This part turns the PTFE rotor of a selector valve and passes on the push of a disc-spring stack, about 470 N, that seals the rotor against its seat, while free to slide along its axis. With zero at the motor-side face of an 8 mm wide bearing of 10 mm bore, the springs (10.2 mm bore, 20 mm outside) fill 8 to 14.6 mm and the rotor's back, 34 mm across, lies at 18.6 mm, with three 3.2 mm holes, 4 mm deep, on a 13.5 mm radius. The drive comes from a plastic disc whose slot, 4.1 mm wide and 1.5 mm off the axis, runs from -10.5 to -3 mm; counted anticlockwise from the side of that offset, as seen from the rotor's end, the rotor's holes stand at 60, 180 and 290 degrees. The motor gives 1.5 N m, buffer or dilute ethanol may leak in, and 500 are made a year.

The spindle must both turn the rotor and push it. I turn it from stainless 303, which stands leaks, then mill the tang and drill the flange.

The journal is 9.97 mm in a 10 mm bearing, so it can slide and the springs' force reaches the rotor. It also guides the springs. A flange 34 mm across and 4 mm thick backs the whole rotor, because soft PTFE would bend if only its middle were pushed.

Three 2.97 mm holes in the flange take pressed 3 mm pegs, which drive the rotor through its looser 3.2 mm holes. Their uneven spacing lets the rotor fit in one position only.

The tang is 4 mm thick, 7.5 mm long and 1.5 mm off centre like the disc's slot. Its tip tapers over 1 mm to find the slot. At 1.5 N m its 7 x 4 mm section sees 1500 / (0.24 x 7 x 4²) = 56 MPa in shear.

CAD program (FreeCAD, mm):

```python
"""Valve spindle. The bearing's motor-side face, the brief's zero, lies at z = 6 (SEAT_AT) here."""

import FreeCAD as App
import Part
from FreeCAD import Vector

COVER_DEPTH = 280
DEPTH = COVER_DEPTH - 3.5
EDGE = 0.5
TANG = 4
TANG_LONG = 7.5
TANG_Y = DEPTH - 4
OFFSET = 1.5
TANG_LEAD = 1
ONE_WAY = (60, 180, 290)
BEARING_BORE = 10
BEARING_WIDE = 8
JOURNAL = 9.97
SEAT_AT = 6
ROTOR = 34
CARRIER_THICK = 4
PEG = 3
PEG_R = 13.5
PEG_HOLE = PEG - 0.03
SPRINGS = 6
SPRING_FITTED = 1.1
SPRING_AT = SEAT_AT + BEARING_WIDE
CARRIER_AT = SPRING_AT + SPRINGS * SPRING_FITTED


def one_way(radius):
    return [App.Rotation(Vector(0, 0, 1), angle).multVec(Vector(radius, 0, 0)) for angle in ONE_WAY]


PEGS = one_way(PEG_R)


def rims(part, *levels):
    """The round edges of a turned piece that lie at the given heights."""
    return [
        edge
        for edge in part.Edges
        if isinstance(edge.Curve, Part.Circle)
        and any(abs(edge.CenterOfMass.z - level) < 1e-4 for level in levels)
    ]


def tang_flats():
    """What is cut from a shaft's end, up from z = 0, to leave the tang for a drive disc."""
    points = [
        (TANG / 2, TANG_LONG),
        (TANG / 2, TANG_LEAD),
        (TANG / 2 - TANG_LEAD, 0),
        (BEARING_BORE, 0),
        (BEARING_BORE, TANG_LONG),
    ]
    outline = Part.makePolygon([Vector(x, -BEARING_BORE, z) for x, z in points + points[:1]])
    flat = Part.Face(outline).extrude(Vector(0, 2 * BEARING_BORE, 0))
    return Part.makeCompound([flat, flat.mirror(Vector(0, 0, 0), Vector(1, 0, 0))])


journal = Part.makeCylinder(JOURNAL / 2, CARRIER_AT + DEPTH - TANG_Y, Vector(0, 0, TANG_Y - DEPTH))
carrier = Part.makeCylinder(ROTOR / 2, CARRIER_THICK, Vector(0, 0, CARRIER_AT))
spindle = journal.fuse(carrier).removeSplitter()
spindle = spindle.makeChamfer(EDGE, rims(spindle, TANG_Y - DEPTH, CARRIER_AT + CARRIER_THICK))

# the pegs are pressed flush with the back
for peg in PEGS:
    hole = Part.makeCylinder(PEG_HOLE / 2, CARRIER_THICK + 2, peg + Vector(0, 0, CARRIER_AT - 1))
    spindle = spindle.cut(hole)

spindle = spindle.cut(tang_flats().translated(Vector(OFFSET, 0, TANG_Y - DEPTH)))

result = spindle.removeSplitter()
Part.show(result)
```
